- Links the left hip drive's output to the upright pivot behind the hip. Two a year.
- Datum: hip axis at the leg's middle plane.
- Drive output: face 24 mm inboard; boss 56 mm across and 6.5 mm high; M4 screws on an 81 mm circle every 30°, except straight up, down, front and rear.
- The wearer's thigh limits it to 34 mm inboard near the axis.
- Stop buffers on the drive, at radius 55.5 to 63 mm and 0.75 to 8.75 mm outboard of the output face, with faces 76.5° either side of straight up; steel noses at radius 52 to 55 mm take over 5° later. Screw heads between the stops begin 7.35 mm outboard of the output face. Travel: 105° forward, 30° back.
- Pivot: 44 mm inboard, 96 mm behind; clevis gap 38 mm, centred 28 mm up, 42 mm deep behind the pin. Bushes 14 mm outside, 1 mm flanges.
- Behind the pin: an 8 mm stop pin at 17 mm, reaching 6.9 mm into the part from above, for 15° each way; an M12 lock screw with 8 mm nose at 30 mm.
- One M4 cable clip, inner face, 40.5 mm behind the axis.
- Loads: 105 N m flexion, 100 N m sideways, 40 N m turning.

Two axes at right angles, held in line with each other, call for one piece: milled 7075-T6. An 8 mm plate lies on the drive's face, centred by its 56 mm bore, with eight countersunk M4 screws that stay flush toward the thigh. At 105 N m each carries 105 / 0.0405 / 8 = 324 N.

The buffers stand 153° apart and the travel is 135°, so the dog between them is 18° wide. It leans 37.5° back from the top, which puts the travel where it is wanted. A 3 mm rim beside it covers the stops.

Sideways load twists the plate where it leaves the disc. About 57 mm high there, it sees some 90 MPa.

The knuckle is 35.8 mm high, which leaves 0.2 mm of play with both flanges. Its tail is rounded at 39 mm to swing clear of the clevis. A curved slot, 7.5 mm deep, takes the stop pin. The cable clip uses one of the bolt circle's empty places.

CAD program (CadQuery, mm):

```python
"""Left hip bracket."""

import math
import cadquery as cq

LEG_X = 256  # middle plane of a leg
LINK_Z = 28  # hip links, above the hip axis
ROTATION_X, ROTATION_Y = 212, 96
ROTATION_RANGE = (-15, 15)
HIP_RANGE = (-30, 105)
PITCH = {2.5: 0.45, 3: 0.5, 4: 0.7, 5: 0.8, 6: 1, 8: 1.25, 12: 1.75}
CLEARANCE = {2.5: 2.9, 3: 3.4, 4: 4.5, 5: 5.5, 6: 6.6}
SUNK_HEAD = 2.24  # diameters
LEAD_IN = 0.5
ACTUATOR_W = 64
DRUM_R = 60
SPRING_PCD = 81
SPRING_SCREWS = 12
STOP_ANGLE = 72
DOG_RAMP = 12
STOP_R = 52
STOP_OUTER_R = 63
BUFFER_HALF = 31.5
DOG_Z = 49.2
LINK_FACE_Z = 56
CAP_BOSS_D = 56
LINK_DISC_R = 50
GUARD_T = 3
LINK_T = ACTUATOR_W - LINK_FACE_Z
CAP_ANGLES = (0, 90, 180, 270)
LINK_ANGLES = [a for a in range(0, 360, 360 // SPRING_SCREWS) if a not in CAP_ANGLES]
CHEEK_X = ACTUATOR_W / 2 - LINK_T
HIP_PIN_BUSH = 14
BUSH_L = 12
KNUCKLE_W = 35.8
STOP_PIN_D = 8
STOP_SLOT_W = 8.4
STOP_SLOT_DEPTH = 7.5
LOCK_THREAD = (12, 11)
LOCK_COLLAR = (9.8, 6)
LOCK_HOLE = 8
LOCK_GUIDE = 7
ROTATION_KNUCKLE_R = 17
ROTATION_TAIL_R = 39
ROTATION_STOP_R = 17
ROTATION_LOCK_R = 30
LOOP_CLIP_AT = (SPRING_PCD / 2, 0)

CENTRE = (0, 0)
KNUCKLE = (ROTATION_X - LEG_X, ROTATION_Y)
ROTATION_LOCK = (KNUCKLE[0], KNUCKLE[1] + ROTATION_LOCK_R)

face, low, high = -CHEEK_X, LINK_Z - KNUCKLE_W / 2, LINK_Z + KNUCKLE_W / 2
back = face - LINK_T


def polar(r, angle):
    return r * math.cos(math.radians(angle)), r * math.sin(math.radians(angle))


def crossing(r, inside, outside):
    """Where the line between two points leaves the circle of radius r."""
    (u, v), du, dv = inside, outside[0] - inside[0], outside[1] - inside[1]
    a, b, c = du**2 + dv**2, u * du + v * dv, u**2 + v**2 - r**2
    t = (-b + math.sqrt(b**2 - a * c)) / a
    return u + t * du, v + t * dv


def round_edges(body, points, r):
    """Fillets the edges that have their middles at the points."""
    edges = [body.edges(cq.selectors.NearestToPointSelector(p)).val() for p in points]
    return body.newObject(edges).fillet(r)


# the dog that runs between the stops
dog_angle = 90 - sum(HIP_RANGE) / 2
half = 180 - STOP_ANGLE - BUFFER_HALF - (HIP_RANGE[1] - HIP_RANGE[0]) / 2
first, last = dog_angle - half, dog_angle + half


def link_plate(r, shoulder, thickness):
    """A disc with the arm to the knuckle and the root of the dog; the dog's free flank runs towards the shoulder point."""
    tip = polar(STOP_OUTER_R, last)
    arm_start = crossing(r, (36, -30), (66, low))
    arm_end = (math.sqrt(STOP_OUTER_R**2 - high**2), high)
    flank = crossing(r, shoulder, tip)
    plate = (
        cq.Workplane("YZ", origin=(face, 0, 0))
        .moveTo(*arm_start)
        .lineTo(66, low)
        .lineTo(72, low)
        .lineTo(72, high)
        .lineTo(*arm_end)
        .threePointArc(polar(STOP_OUTER_R, dog_angle), tip)
        .lineTo(*flank)
        .threePointArc(polar(r, 180), arm_start)
        .close()
        .extrude(-thickness)
    )
    middle = face - thickness / 2
    plate = round_edges(plate, [(middle, 66, low)], 6)
    return round_edges(plate, [(middle, *p) for p in (arm_start, arm_end, flank)], 4.5)


# the link's plate where it meets the actuator, and a rim that covers the stops
plate = link_plate(LINK_DISC_R, CENTRE, LINK_T)
guard = link_plate(DRUM_R, polar(DRUM_R - 1, last + DOG_RAMP), GUARD_T)
dog = (
    cq.Workplane("YZ", origin=(face, 0, 0))
    .moveTo(*polar(STOP_R, first))
    .lineTo(*polar(STOP_OUTER_R, first))
    .threePointArc(polar(STOP_OUTER_R, dog_angle), polar(STOP_OUTER_R, last))
    .lineTo(*polar(STOP_R, last))
    .threePointArc(polar(STOP_R, dog_angle), polar(STOP_R, first))
    .close()
    .extrude(LINK_FACE_Z - DOG_Z)
)

# the knuckle, with a tail for the lock screw
x, y, r = *KNUCKLE, ROTATION_KNUCKLE_R
tail_y = y + math.sqrt(ROTATION_TAIL_R**2 - r**2)
knuckle = (
    cq.Workplane("XY", origin=(0, 0, low))
    .moveTo(face, 46)
    .lineTo(face, 74)
    .lineTo(x + r, y - 8)
    .lineTo(x + r, tail_y)
    .threePointArc((x, y + ROTATION_TAIL_R), (x - r, tail_y))
    .lineTo(x - r, y - 8)
    .lineTo(back, 50)
    .lineTo(back, 46)
    .close()
    .extrude(KNUCKLE_W)
)
knuckle = round_edges(knuckle, [(x + r, y - 8, LINK_Z), (x - r, y - 8, LINK_Z)], 20)
knuckle = round_edges(knuckle, [(back, 50, LINK_Z)], 10)

bracket = plate.union(guard).union(dog).union(knuckle)

# pilot bore with its lead-in, bolt circle and loop clip
inner_face = cq.Workplane("YZ", origin=(face, 0, 0))
outer_face = cq.Workplane(cq.Plane(origin=(back, 0, 0), xDir=(0, 1, 0), normal=(-1, 0, 0)))
bracket = (
    bracket.copyWorkplane(inner_face)
    .pushPoints([CENTRE])
    .cskHole(CAP_BOSS_D, CAP_BOSS_D + 2 * LEAD_IN, 90)
)
bracket = (
    bracket.copyWorkplane(outer_face)
    .pushPoints([polar(SPRING_PCD / 2, a) for a in LINK_ANGLES])
    .cskHole(CLEARANCE[4], SUNK_HEAD * 4, 90, LINK_T)
    .pushPoints([LOOP_CLIP_AT])
    .hole(4, LINK_T)
)

# through the knuckle: the bushes' seat, then the lock screw's thread, the seat of its collar, and the guide of its nose
top = cq.Workplane("XY", origin=(0, 0, high))
bottom = cq.Workplane(cq.Plane(origin=(*KNUCKLE, low), xDir=(1, 0, 0), normal=(0, 0, -1)))
d = LOCK_THREAD[0]
bracket = (
    bracket.copyWorkplane(top)
    .pushPoints([KNUCKLE])
    .cskHole(HIP_PIN_BUSH, HIP_PIN_BUSH + 2 * LEAD_IN, 90, KNUCKLE_W)
    .pushPoints([ROTATION_LOCK])
    .hole(d, KNUCKLE_W - LOCK_GUIDE - LOCK_COLLAR[1] / 2)
    .pushPoints([ROTATION_LOCK])
    .hole(d - PITCH[d], KNUCKLE_W - LOCK_GUIDE)
    .pushPoints([ROTATION_LOCK])
    .hole(LOCK_HOLE, KNUCKLE_W)
)
bracket = (
    bracket.copyWorkplane(bottom)
    .pushPoints([CENTRE])
    .cskHole(HIP_PIN_BUSH, HIP_PIN_BUSH + 2 * LEAD_IN, 90, BUSH_L)
)

# round-ended slot for the stop pin
swing = (ROTATION_RANGE[1] - ROTATION_RANGE[0]) / 2 - math.degrees((STOP_SLOT_W - STOP_PIN_D) / 2 / ROTATION_STOP_R)
start, end = 90 - swing, 90 + swing
slot_inner, slot_outer = ROTATION_STOP_R - STOP_SLOT_W / 2, ROTATION_STOP_R + STOP_SLOT_W / 2
start_cap = cq.Vector(*polar(ROTATION_STOP_R, start)) + cq.Vector(*polar(STOP_SLOT_W / 2, start - 90))
end_cap = cq.Vector(*polar(ROTATION_STOP_R, end)) + cq.Vector(*polar(STOP_SLOT_W / 2, end + 90))
stop_slot = (
    cq.Workplane("XY", origin=(*KNUCKLE, high))
    .moveTo(*polar(slot_outer, start))
    .threePointArc(polar(slot_outer, 90), polar(slot_outer, end))
    .threePointArc((end_cap.x, end_cap.y), polar(slot_inner, end))
    .threePointArc(polar(slot_inner, 90), polar(slot_inner, start))
    .threePointArc((start_cap.x, start_cap.y), polar(slot_outer, start))
    .close()
    .extrude(-STOP_SLOT_DEPTH)
)

result = bracket.cut(stop_slot)
```
